A pool robot must know whether it is in water. This pin is the electrode that touches the water; the electronics read its capacitance, so it carries no working current.

It sits in a plastic bush. Take the bush's seat as z = 0, up toward the water. The seat is a flat 5.2 mm across, inside a rim 1.7 mm high that widens to 6.4 mm. Below the seat a 2.6 mm hole runs 4.5 mm down into a cup 6 mm wide and 7 mm deep, where a wire is joined to the pin and potted in resin. The pin must stand above the rim, without an edge that catches a cloth or a hand.

Chlorinated and salt water, 4 m deep. We need 20,000 a year.

Pool water decides the material: stainless 316, passivated after forming. A headed pin suits the volume and wastes no bar.

The shank is 2.5 mm, an easy fit in the 2.6 mm hole. It is 7 mm long, so 2.5 mm reaches past the hole into the cup for the wire's joint and the resin. A small chamfer leads it in.

The head is 4.4 mm across and rests on the 5.2 mm seat with 0.4 mm round it. At 2.4 mm high it stands 0.7 mm above the rim, and its top is domed, so nothing catches.

The head holds about 31 mm³. That is 31 / 4.9 = 6.3 mm of 2.5 mm wire, or 2.5 diameters, which is too much to upset in one blow without the wire buckling. So it is formed in two.

The model, in FreeCAD:

```python
"""Contact pin."""

import FreeCAD as App
import Part
from FreeCAD import Vector

PIN_D, PIN_L, PIN_HEAD, PIN_HEAD_H = 2.5, 7, 4.4, 2.4


def on_axis(profile, angle=360):
    """A solid of revolution about z from a closed row of (radius, height)."""
    points = [Vector(r, 0, z) for r, z in profile]
    section = Part.Face(Part.makePolygon(points + [points[0]]))
    return section.revolve(Vector(0, 0, 0), Vector(0, 0, 1), angle)


def make_contact_pin():
    """The water electrode; z = 0 is the underside of the head."""
    return on_axis(PIN_PROFILE)


PIN_PROFILE = [(0, -PIN_L), (PIN_D / 2 - 0.3, -PIN_L), (PIN_D / 2, 0.5 - PIN_L), (PIN_D / 2, 0), (PIN_HEAD / 2, 0), (PIN_HEAD / 2, 1.2), (1.9, 1.9), (1.2, 2.3), (0, PIN_HEAD_H)]

result = make_contact_pin()
Part.show(result)
```
